Among the short tools in a pliers handle we need one that opens food cans: it pierces the lid and is then rocked on the rim. 100,000 a year, washed and put away damp.

Everything is measured from its pivot, a 4.96 mm barrel, with the open tool along x. The tool is 2 mm thick and runs between 9 mm washers. A latch lip pushes toward the pivot from the -y side with roughly 8 to 14 N. In an open tool it must sink in until its end is 5.3 mm from the pivot, between x = -1.8 and 0.7, with sides that widen outward at 2° and 8°. It lifts no further than 6.5 mm. Shut is 181° away; there the lip has to hold the tool against a 2.5 mm radius boss at (11.8, 6.1), in the tool's frame.

Folded, there is room to x = 48 and from y = -8.2 to 6.2, but y must stay above -6.4 at x = 30 and -2 at x = 45. Allow 50 N at the point.

To pierce and then rock, the tool needs a point that stands up from a hollow. The point is at (37, 3.2). Behind it the edge slopes down into a hollow about 7 mm below the point, where the can's rim lies as the handle is levered. A single 40° bevel, ground on one face, makes the edge. How neatly it follows the rim must be tried on real cans. There is also a short claw near the base.

From the hollow back to the claw the shank is about 4 mm deep. 50 N at the point, 19 mm beyond the root of this shank, gives 950 / 5.6 = 170 MPa there.

The base is a 6.5 mm radius round with a notch that matches the lip's tapers and is 0.5 mm deeper than the lip reaches, so the lip wedges without bottoming. A 20° slope on the opposite side turns the lip's push into a pull that keeps the tool shut.

The outline is blanked from 2 mm 420 stainless. 50 HRC suits a point that is pried with.

The model, in FreeCAD:

```python
"""Can opener."""

import FreeCAD as App
import Part
from FreeCAD import Vector
from math import acos, asin, atan2, cos, degrees, hypot, radians, sin, tan


def polar(r, angle):
    return r * cos(radians(angle)), r * sin(radians(angle))


def turned(point, angle):
    return polar(hypot(*point), degrees(atan2(point[1], point[0])) + angle)


def arc(r, start, end):
    """The corners of an outline that runs round the origin from one angle to another."""
    step = (end - start) / 4
    return [polar(r, start), *[(*polar(r / cos(radians(step)), start + k * step), r - 0.01) for k in (1, 3)], polar(r, end)]


TAIL = (90, 0.8)
LATCH_PIN = (78.3, -5.55)
PIVOT_HOLE = 5
BLADE = 2
CAM_R, CAM_FLAT, NOTCH, BOSS_R, LIP_R = 6.5, 5.3, (-1.8, 0.7), 2.5, 0.3
TAPER, NOTCH_FLOOR = (-2, 8), CAM_FLAT - 0.5  # the lip wedges between the notch's flanks and never reaches its floor
flank = lambda k, r: (NOTCH[k] + (r - CAM_FLAT) * tan(radians(TAPER[k])), -r)
SHUT, SHUT_RAMP, SEAT = 181.2, 20, 0.15  # the lip's corner bears on this slope and draws a tool shut; it lies deeper there than in an open tool
SHUT_R = turned((LIP_R - NOTCH[1], CAM_FLAT - SEAT + LIP_R), SHUT_RAMP + 180 - SHUT)[1] - LIP_R
SHUT_FOOT = (SHUT_R - NOTCH_FLOOR * cos(radians(SHUT_RAMP))) / sin(radians(SHUT_RAMP)), NOTCH_FLOOR
REACH = (TAIL[0] - LATCH_PIN[0], TAIL[1] - LATCH_PIN[1])
REST = turned(REACH, 180 - SHUT)[1] - BOSS_R - 0.02  # shut, a tool rests on the latch's boss
BASE = [(13.3, REST, 1.5), (9, REST, 2), (5, SHUT_FOOT[1], 2), (*SHUT_FOOT, 0.5),
        *arc(CAM_R, 90 - SHUT_RAMP + degrees(acos(SHUT_R / CAM_R)), 270 + degrees(asin(flank(0, CAM_R)[0] / CAM_R))),
        (*flank(0, NOTCH_FLOOR), 0.2), (*flank(1, NOTCH_FLOOR), 0.2), (*flank(1, 7), 0.4)]
OPENER = [*BASE, (12.9, -8.1, 0.3), (11.7, -4.8, 1), (12.9, -3.9, 1), (16.2, -5.9, 4), (25.3, -8.1, 2), (36, -1.6, 6), (37.1, 3.6, 0.4), (35.3, 2.6, 2), (29.5, -1.9, 8),
          (24.8, -4.1, 3), (16.6, -1.7, 1), (16.5, 1.9, 1.5), (21.6, 3.1, 0.3), (20.3, 4.5, 1), (16.5, 5.6, 2)]
OPENER_BEVELS = [([(38.3, 4.95), (29.5, -1.9)], -0.9, 40)]  # ground into the +z face


def rounded(before, corner, after):
    """The start, middle and end of the arc that rounds a corner, or the bare corner."""
    point = Vector(*corner[:2])
    if len(corner) < 3:
        return [point]
    r = corner[2]
    a = (Vector(*before[:2]) - point).normalize()
    b = (Vector(*after[:2]) - point).normalize()
    half = a.getAngle(b) / 2
    middle = point + (a + b).normalize() * (r / sin(half) - r)
    return [point + a * (r / tan(half)), middle, point + b * (r / tan(half))]


def outline(corners):
    rounds = [rounded(*c) for c in zip([corners[-1], *corners], corners, [*corners[1:], corners[0]])]
    start = rounds[-1][-1]
    edges = []
    for first, *rest in rounds:
        edges.append(Part.LineSegment(start, first).toShape())
        start = first
        if rest:
            edges.append(Part.Arc(first, *rest).toShape())
            start = rest[-1]
    return Part.Wire(edges)


def wheel(edge, z, angle):
    """What the grinding wheel takes off along an edge."""
    slope = tan(radians(angle))
    width = (BLADE / 2 + 0.1 - z) / slope
    start, end = [Vector(*p, z) for p in edge]
    along = end - start
    across = Vector(0, 0, 1).cross(along).normalize()
    section = [start + across * inward + Vector(0, 0, up * slope)
               for inward, up in ((-0.5, -0.5), (width, width), (-0.5, width))]
    return Part.Face(Part.makePolygon([*section, section[0]])).extrude(along)


corners = OPENER
bevels = OPENER_BEVELS
thickness = BLADE

tool = Part.Face(outline(corners)).extrude(Vector(0, 0, thickness))
tool = tool.translated(Vector(0, 0, -thickness / 2))
tool = tool.cut(Part.makeCylinder(PIVOT_HOLE / 2, thickness + 2, Vector(0, 0, -thickness / 2 - 1)))
for bevel in bevels:
    tool = tool.cut(wheel(*bevel))

result = tool
Part.show(result)
```
